Each hip of a 4 kg walking robot turns on an upright axis, and this part carries the leg's thrust and tilting loads to the servo case above so that the servo's shaft doesn't; six are needed a year. Heights count down from the servo's mounting face, which has M2.5 threads 4 mm deep at x ±15, y 11 and 28, and x ±8.5, y 35.8 from the axis, and a raised middle 22 mm wide, 1.75 mm high, ending at y 31. The servo's 22 mm disc reaches down 4 mm and holds a spacer with a 26 mm collar 1.2 mm thick, above a 28 mm shim of 0.2 mm, and a 19.92 mm journal below. A needle thrust bearing of 20 × 35 mm presses up from below, its upper race at 6.9 mm under a 25 × 35 mm shim of 0.2 mm. The moment reaches 3.4 N m and pulls the collar down with about 115 N.

The load comes from both sides: needles push up and the collar pulls down. I put a thin lip between them and mill the plate from 6061-T6, because its seats must be concentric and at exact heights.

- The plate is 7.7 mm thick. From the top that is 5.4 mm for disc, collar and shim, then a 1.3 mm lip, then a 1 mm seat.
- The 35.4 mm seat centres the 35 mm race and backs it through a 25 × 35 mm shim, except where the two front screws cut in.
- The lip's 20 mm bore guides the journal with 0.08 mm clearance and takes side force.
- Under 115 N the lip bends at about 25 MPa: 115 N × 2.75 mm over half its 28.5 mm root circle.
- Six counterbores are 3.2 mm deep, so the 1.4 mm heads stay 0.8 mm above the race's seat.
- The outline, 40 × 60 mm, leaves 2.3 mm round the seat at the narrowest, and 1.8 mm at its chamfered mouth.

Seat, bore and counterbores are cut in one set-up.

CAD program (build123d, mm):

```python
"""Yaw bearing plate. The thrust bearing runs in the seat under its lip and the spacer's collar above it; the yaw servo sits on top.

z = 0 is the plate's underside, 7.7 below the servo's mounting face, and z counts up. The hip's axis is at x = y = 0, and +y runs to the servo's tail.
"""

from collections import namedtuple
from build123d import *

HEAVY = 2.5
CLEAR = {2: 2.2, 2.5: 2.7, 3: 3.3, 4: 4.3}
LEAD_IN = 0.5  # the chamfer round the seat below and the pocket above
Servo = namedtuple("Servo", "name width nose tail thick face flange core pad pad_end disc ring thread row holes tail_hole socket")
SMALL = Servo("RX28", width=35.6, nose=12, tail=38.6, thick=35.5, face=16, flange=4, core=24.4, pad=22, pad_end=31,
              disc=22, ring=16, thread=2, row=15, holes=(6, -11, -28), tail_hole=(8.5, -35.8), socket=-20)
DISC_RISE = 4
PAD_ROOM = 0.5  # round the raised middle of a servo's face
FORK_RISE = 28
THRUST_BORE = 20
THRUST_WASHER = 1
THRUST_CAGE = 2
SHIM = 0.2
COLLAR_SHIM_D = 28  # DIN 988 on the spacer, picked for 0 to 0.05 of play, so that the plate's screws put no end load on the servo's shaft
THRUST_Z, THRUST_SEAT = FORK_RISE + HEAVY, (35.4, 1)  # the seat backs and centres the shim and the upper washer
THRUST_STACK = 2 * THRUST_WASHER + THRUST_CAGE + SHIM
YAW_LIP, COLLAR, COLLAR_ROOM = 1.3, (26, 1.2), COLLAR_SHIM_D + 0.5
SPACER_LONG = THRUST_STACK + YAW_LIP + SHIM + COLLAR[1]
YAW_PLATE_Z, YAW_Z = THRUST_Z + THRUST_STACK - THRUST_SEAT[1], THRUST_Z + SPACER_LONG + DISC_RISE + SMALL.face
YAW_PLATE, YAW_PLATE_WIDE, YAW_PLATE_FRONT, YAW_PLATE_REAR, YAW_PLATE_CORNER = YAW_Z - SMALL.face - YAW_PLATE_Z, 40, 20, 40, 4
YAW_POCKET, COUNTERBORE = 4.5, (5, 3.2)
YAW_PLATE_SCREWS = [(s * x, -y) for s in (-1, 1) for x, y in ((SMALL.row, SMALL.holes[1]), (SMALL.row, SMALL.holes[2]), SMALL.tail_hole)]
BASE = (Align.CENTER, Align.CENTER, Align.MIN)


def span(x0, x1, y0, y1, corner=0, mode=Mode.ADD):
    """A rectangle between four edges, in the sketch at hand."""
    with Locations(((x0 + x1) / 2, (y0 + y1) / 2)):
        if corner:
            RectangleRounded(abs(x1 - x0), abs(y1 - y0), corner, mode=mode)
        else:
            Rectangle(abs(x1 - x0), abs(y1 - y0), mode=mode)


def rims(part, end):
    """The edges of the openings in a piece's lowest (0) or highest (-1) face."""
    return [edge for wire in part.faces().sort_by(Axis.Z)[end].inner_wires() for edge in wire.edges()]


def notch(servo):
    """Half the width and the length of the room that a bracket leaves for a servo's raised middle."""
    return servo.pad / 2 + PAD_ROOM, servo.pad_end + PAD_ROOM


PAD_CORNER = 2.5  # of the room milled for a servo's raised middle
PAD_WINDOW = (SMALL.disc / 2, SMALL.pad_end + 2 * PAD_ROOM)

slot, _ = notch(SMALL)
with BuildPart() as plate:
    with BuildSketch():
        span(-YAW_PLATE_WIDE / 2, YAW_PLATE_WIDE / 2, -YAW_PLATE_FRONT, YAW_PLATE_REAR, YAW_PLATE_CORNER)
        Circle(THRUST_BORE / 2, mode=Mode.SUBTRACT)
    extrude(amount=YAW_PLATE)
    Cylinder(THRUST_SEAT[0] / 2, THRUST_SEAT[1], align=BASE, mode=Mode.SUBTRACT)
    with BuildSketch(Plane.XY.offset(YAW_PLATE)):
        span(-slot, slot, -PAD_CORNER, PAD_WINDOW[1], PAD_CORNER)
    extrude(amount=-YAW_POCKET, mode=Mode.SUBTRACT)
    with Locations((0, 0, THRUST_SEAT[1] + YAW_LIP)):
        Cylinder(COLLAR_ROOM / 2, YAW_PLATE, align=BASE, mode=Mode.SUBTRACT)
    chamfer(rims(plate, 0) + rims(plate, -1), LEAD_IN)
    with Locations(*YAW_PLATE_SCREWS):
        Hole(CLEAR[2.5] / 2)
        Cylinder(COUNTERBORE[0] / 2, COUNTERBORE[1], align=BASE, mode=Mode.SUBTRACT)

result = plate.part
```
